Each wheel of a 60 kg robot turns on an axle that passes through the hull's side. This part holds the axle's bearings and keeps water out.

Positions count outward from the hull's outer face, along the axle.
- Hull: 4 mm sheet with a 56.3 mm hole, and four M6 threads on a 76 mm circle.
- Bearings 20 × 47 × 14: from -11 to 3 and from 17 to 31. They are pressed on the axle and must slide in with it.
- Shaft seal 47 mm outside, 7 wide: from 36 to 43.
- Turning neighbours: a pulley ends at -16, the wheel's hub begins at 46.

Worst load: 1.2 kN upward at the wheel's middle, 38 mm out, when a person steps on the bumper. Road spray, outdoors. Make 320 a year.

Two bearings must line up and a seal must run true with them, so all three seats are bored from the outer end in one chucking. The part is turned from 6061 bar and anodised against spray.

The bore is 47.01 mm after anodising, which narrows it: a sliding fit for the outer rings. A 3 mm shoulder, open to 41 mm, stops the inner bearing at -11. A groove for a bore circlip at 31 holds the outer one.

The wheel load puts 1.2 × 42 / 28 = 1.8 kN on the outer bearing. The barrel, 58 mm outside, carries that at under 3 MPa; its 5.5 mm wall is there to keep the seats round and leave metal behind the circlip's groove.

A 56 mm pilot centres the housing in the hull. The flange, 90 mm across and 10 thick, takes four M6 screws from outside. A groove 1.5 mm deep under it squeezes a 60 × 2 O-ring by a quarter. The screws stand outside this ring and their threads open into the hull, so they go in with thread locker, which seals them. The ends, at -14 and 44, each clear the turning parts by 2 mm.

The part in CadQuery (millimetres):

```python
"""Bearing housing."""

import cadquery as cq

AXLE_BEARINGS = (-11, 17)
AXLE_BEARING_D = 47
COLLAR_FROM = 31
SNUG = 0.01
HOUSING_PILOT, HOUSING_PCD, HOUSING_FLANGE = 56, 76, 10
GROOVE_D, GROOVE_W, GROOVE_DEEP = 62, 3, 1.5  # for an O-ring 60 x 2 under the flange
CLEAR = {3: 3.4, 4: 4.5, 5: 5.5, 6: 6.6, 8: 9}


def chamfered(profile):
    """The corners of a turned profile (r, z); a third number is a chamfer."""
    corners = []
    for before, p, after in zip(profile[-1:] + profile[:-1], profile, profile[1:] + profile[:1]):
        corner = cq.Vector(*p[:2])
        ends = [corner + (cq.Vector(*q[:2]) - corner).normalized() * p[2] for q in (before, after)] if len(p) > 2 else [corner]
        corners += [(e.x, e.y) for e in ends]
    return corners


AXLE_SEAT = (AXLE_BEARING_D + SNUG) / 2  # H7: the axle slides in with both bearings on it
HOUSING = [(20.5, -14, 0.5), (HOUSING_PILOT / 2, -14, 1), (HOUSING_PILOT / 2, 0), (45, 0, 0.5), (45, HOUSING_FLANGE, 1), (29, HOUSING_FLANGE), (29, 44, 1), (AXLE_SEAT, 44, 0.8),
           (AXLE_SEAT, COLLAR_FROM + 1.85), (24.75, COLLAR_FROM + 1.85), (24.75, COLLAR_FROM), (AXLE_SEAT, COLLAR_FROM),
           (AXLE_SEAT, AXLE_BEARINGS[0]), (20.5, AXLE_BEARINGS[0])]  # DIN 472 groove


def ring_groove(d, z):
    """For an O-ring in a flat face, from z upward."""
    return cq.Workplane("XY", origin=(0, 0, z)).circle(d / 2 + GROOVE_W / 2).circle(d / 2 - GROOVE_W / 2).extrude(GROOVE_DEEP)


def make_bearing_housing():
    bolt_holes = cq.Workplane("XY").polarArray(HOUSING_PCD / 2, 45, 360, 4).circle(CLEAR[6] / 2).extrude(HOUSING_FLANGE)
    return (
        cq.Workplane("XZ")
        .polyline(chamfered(HOUSING))
        .close()
        .revolve(360, (0, 0, 0), (0, 1, 0))
        .cut(bolt_holes)
        .cut(ring_groove(GROOVE_D, 0))
    )


result = make_bearing_housing()
```
